The top plate of a classroom robot carries a 1 kg load, which presses with 30 N in a knock. Datum is the robot's centre, with x toward the rear and y across. Six M3 columns support the plate at x -43, 43 and 82, y ±56; they are tapped 8 mm deep from above. The load needs a clear surface of at least 100 x 90 mm. A 5 V lead of two 2.3 mm wires comes up at x 75.5, y 0, and should not take space from the load. The shelf underneath reaches forward to x -87.5, and users must be able to get at its front 35 mm by hand. The rear edge may not pass x 90. Indoor use, 150 plates a year.

I start from access to the shelf below. The plate ends at x -48.5, 5.5 mm ahead of its front columns, which leaves 39 mm of the shelf open. At the rear it ends at x 87.5, so it is 136 x 123 mm.

It is printed flat in PLA, 3 mm thick. Taken as a solid strip 86 mm wide across the 112 mm between columns, 30 N in the middle gives 840 N mm on 129 mm³, or 6.5 MPa. The resting load bends it by about half a millimetre.

M3 x 10 screws reach 7 mm into the columns. Their heads stand proud but leave 106 mm between them. The lead comes up through a 6 x 9 mm opening near the rear, so 121 mm of length stays clear ahead of it.

Eight 2 mm holes surround that opening on an 8 mm grid, and two 19 mm ports lie at x 62.5, y ±36.5. Ahead of the ports the surface is unbroken for 101 mm.

The part in OpenSCAD (millimetres):

```openscad
// Top deck.

$fn = 96;

DECK_L = 175;
DECK_W = 123;
DECK_T = 3;
COLUMN_INSET = 5.5;
INNER_X = 43;
OUTER_X = DECK_L / 2 - COLUMN_INSET;
COLUMN_Y = DECK_W / 2 - COLUMN_INSET;
SHORT_END = INNER_X + COLUMN_INSET;
M3_CLEAR = 3.4;
PORT_D = 19;
PORT_X = 62.5;
PORT_Y = 36.5;
OUTLET_X = 75.5;
OUTLET_L = 6;
OUTLET_W = 9;
OUTLET_GRID = 8;
OUTLET_HOLE = 2;

module outlet() {
    square([OUTLET_L, OUTLET_W], center = true);
    for (i = [-1:1], j = [-1:1])
        translate([i * OUTLET_GRID, j * OUTLET_GRID])
            circle(d = OUTLET_HOLE);
}

module deck() {
    linear_extrude(DECK_T)
        difference() {
            translate([-SHORT_END, -DECK_W / 2])
                square([SHORT_END + DECK_L / 2, DECK_W]);

            for (x = [-INNER_X, INNER_X, OUTER_X], y = [-COLUMN_Y, COLUMN_Y])
                translate([x, y])
                    circle(d = M3_CLEAR);

            for (y = [-PORT_Y, PORT_Y])
                translate([PORT_X, y])
                    circle(d = PORT_D);

            translate([OUTLET_X, 0])
                outlet();
        }
}

deck();
```
